A pipe crawler's camera ball tilts between two identical side plates; design the plate. Datum: tilt axis and the plate's inner face, distances backward.

A 9 mm bearing, 4 mm wide, sits on the tilt axis. The fork's core, flat from 19.5 to 31.5 mm back, offers 2.5 mm dowels at 28.5 and M2 threads at 23, all 8.7 mm above and below centre. On one side an idler gear turns on a pressed 2.5 mm dowel at 16.5, and a motor's shaft and 9 mm pinion, at 25, reach 0.4 mm past the inner face.

On the other side a 2.5 mm pin on the ball, circling at 11.1 mm radius, must pass 110° either way from straight ahead and then be stopped by the plate, with 0.25 N m behind it. All of this rolls inside a dome of 20.5 mm inner radius; the inner face is 13.3 mm from the roll axis. Dry, no glare. 400 a year.

The dome limits the plate. At 3 mm thick its outer face is 16.3 mm from the roll axis, so with a half height of 11.3 mm its corners reach 19.8 mm, inside the 20.5. I cut it from 6061 sheet by laser, then finish the fitted holes and spot-faces by milling. Black paint stops glare.

Toward the tilt axis the plate narrows to 18 mm with a round end. That makes it the stop. The pin passes round the end and meets the straight edge where sin a = (9 + 1.25) / 11.1, which is 112.6° from straight ahead. The edge pushes upright on the pin, √(11.1² − 10.25²) = 4.26 mm behind the tilt axis, so the force there is 0.25 / 0.00426 = 59 N.

A notch 12.4 mm wide and 12 mm deep at the rear clears the motor's shaft and pinion. One rear dowel hole is round and the other a short upright slot, so two dowels locate without binding. The M2 heads sink 1.5 mm. The idler's hole is in both plates, though only one uses it, which keeps a single part.

The part in OpenSCAD (millimetres):

```openscad
// Fork cheek. x runs forward, with the tilt axis at x = 216; its inner face lies on z = 0.

$fn = 96;

CLOSE_M2 = 2.2;  // ISO 273, close series
FIT = 0.04;  // play of a dowel across its slot
TIGHT = 0.02;  // off the hole for a bought dowel that is pressed in
BOND = 0.02;  // play of a bonded bearing ring
DOWEL_SLOT = 0.3;  // the second dowel of a pair stands in a slot that is so much longer than wide
TILT_X = 216;
FINE_MODULE = 0.5;
ROLL_TEETH = 48;
TILT_IDLER_TEETH = 18;
CORE_X = 184.5;
CORE_SLOT = 12.4;
TILT_IDLER_X = TILT_X - FINE_MODULE * (ROLL_TEETH + TILT_IDLER_TEETH) / 2;
CHEEK_T = 3;
CHEEK_HALF = 11.3;
CHEEK_R = 9;
CHEEK_WAIST_X = 204;
CHEEK_NOTCH_X = 196.5;
CHEEK_HOLE_Z = 8.7;
CHEEK_DOWEL_X = 187.5;
CHEEK_SCREW_X = 193;
CHEEK_SPOT = [4.2, 1.5];  // diameter, depth
TRUNNION_OD = 9;
DOWEL_D = 2.5;

SIDES = [-1, 1];  // the two sides of the centre line, above and below
eps = 0.01;

function xy(c) = [c[0], c[1]];

// The points that round corner b, between a and c, with radius r.
function fillet(a, b, c, r) =
    let (
        u = (b - a) / norm(b - a),
        v = (c - b) / norm(c - b),
        turn = atan2(cross(u, v), u * v),
        side = sign(turn),
        centre = b - u * r * tan(abs(turn) / 2) + side * r * [-u[1], u[0]],
        start = atan2(u[1], u[0]) - side * 90,
        steps = ceil(abs(turn) * $fn / 360)
    )
    [for (i = [0 : steps]) centre + r * [cos(start + turn * i / steps), sin(start + turn * i / steps)]];

// A closed outline through corners [u, v, fillet radius]; radius 0 leaves the corner sharp.
module outline(corners) {
    n = len(corners);
    polygon([
        for (i = [0 : n - 1])
            let (c = corners[i])
            each c[2] > 0
                ? fillet(xy(corners[(i + n - 1) % n]), xy(c), xy(corners[(i + 1) % n]), c[2])
                : [xy(c)]
    ]);
}

module cheek_outline() {
    half = [
        [CHEEK_NOTCH_X, CORE_SLOT / 2, 1],
        [CORE_X, CORE_SLOT / 2, 0],
        [CORE_X, CHEEK_HALF, 1],
        [CHEEK_WAIST_X - 3, CHEEK_HALF, 3],
        [CHEEK_WAIST_X + 1, CHEEK_R, 3],
        [TILT_X, CHEEK_R, 0]
    ];
    outline(concat(
        [for (c = half) [c[0], -c[1], c[2]]],
        [for (i = [len(half) - 1 : -1 : 0]) half[i]]
    ));
    translate([TILT_X, 0]) circle(CHEEK_R);
}

module cheek() {
    difference() {
        linear_extrude(CHEEK_T)
            difference() {
                cheek_outline();
                translate([TILT_X, 0]) circle(d = TRUNNION_OD + BOND);
                translate([TILT_IDLER_X, 0]) circle(d = DOWEL_D - TIGHT);
                translate([CHEEK_DOWEL_X, -CHEEK_HOLE_Z]) circle(d = DOWEL_D);
                hull()
                    for (s = SIDES)
                        translate([CHEEK_DOWEL_X, CHEEK_HOLE_Z + s * DOWEL_SLOT / 2])
                            circle(d = DOWEL_D + FIT);
            }
        for (s = SIDES)
            translate([CHEEK_SCREW_X, s * CHEEK_HOLE_Z, 0]) {
                translate([0, 0, -eps])
                    cylinder(d = CLOSE_M2, h = CHEEK_T + 2 * eps);
                translate([0, 0, CHEEK_T - CHEEK_SPOT[1]])
                    cylinder(d = CHEEK_SPOT[0], h = CHEEK_SPOT[1] + eps);
            }
    }
}

cheek();
```
